One ring closes each end of a permanent-magnet rotor and gives the metal that is drilled away in balancing.

- Seat: steel sleeve, 39.08 mm across and 5 mm long, beside a shoulder
- The ring must stop magnets, which lie between 74 and 83.4 mm diameter, from sliding endways, and must not short their flux
- The rotor passes an 86 mm stator bore during assembly
- 3,500 rpm; from room temperature to about 100 °C; no loosening when hot
- 12,000 a year

A steel ring would bridge the magnets' ends, so it must be non-magnetic, and it must drill easily. Aluminium 6061-T6 does both. The shape is plain enough to turn from bar and part off.

The ring is 82 mm across, which covers most of the magnets' thickness and stays 2 mm inside the stator bore. It is 5 mm thick, the full length of its seat.

The bore is 39 mm, a press of 0.08. Aluminium grows more than steel: 11.5 × 10⁻⁶ × 39 × 80 = 0.036 mm at 100 °C. With both parts at the loose end of their tolerances the cold press is 0.055, so about 0.02 is left when hot. All four edges are broken by 0.5 mm, to start the press and protect the winding as the rotor goes in.

The model, in build123d:

```python
"""Balance ring."""

from math import dist
from build123d import *

LEAD = 0.5  # lead-in chamfer
RING_D = 82
RING_T = 5
RING_SEAT = 39


def outline(points, plane=Plane.XY):
    """A sketch through corners (x, y) or (x, y, radius)."""
    with BuildSketch() as sketch:
        with BuildLine():
            Polyline([p[:2] for p in points], close=True)
        make_face()
        for radius in sorted({p[2] for p in points if len(p) == 3}):
            fillet([v for v in sketch.vertices() if any(p[2:] == (radius,) and dist(p[:2], (v.X, v.Y)) < 1e-6 for p in points)], radius)
    face = sketch.face()
    return plane * (face if face.normal_at().Z > 0 else -face)


def section(points):
    """Half of a round piece, through corners (r, z), to be revolved about z."""
    return outline(points, Plane.XZ)


def chamfered_ring(inner, outer, length, lead=LEAD):
    """The section of a ring from z = 0 down, with its four edges broken."""
    a, b = inner / 2, outer / 2
    return section([(a + lead, 0), (b - lead, 0), (b, -lead), (b, lead - length), (b - lead, -length), (a + lead, -length), (a, lead - length), (a, -lead)])


with BuildPart() as ring:
    revolve(chamfered_ring(RING_SEAT, RING_D, RING_T), Axis.Z)

result = ring.part
```
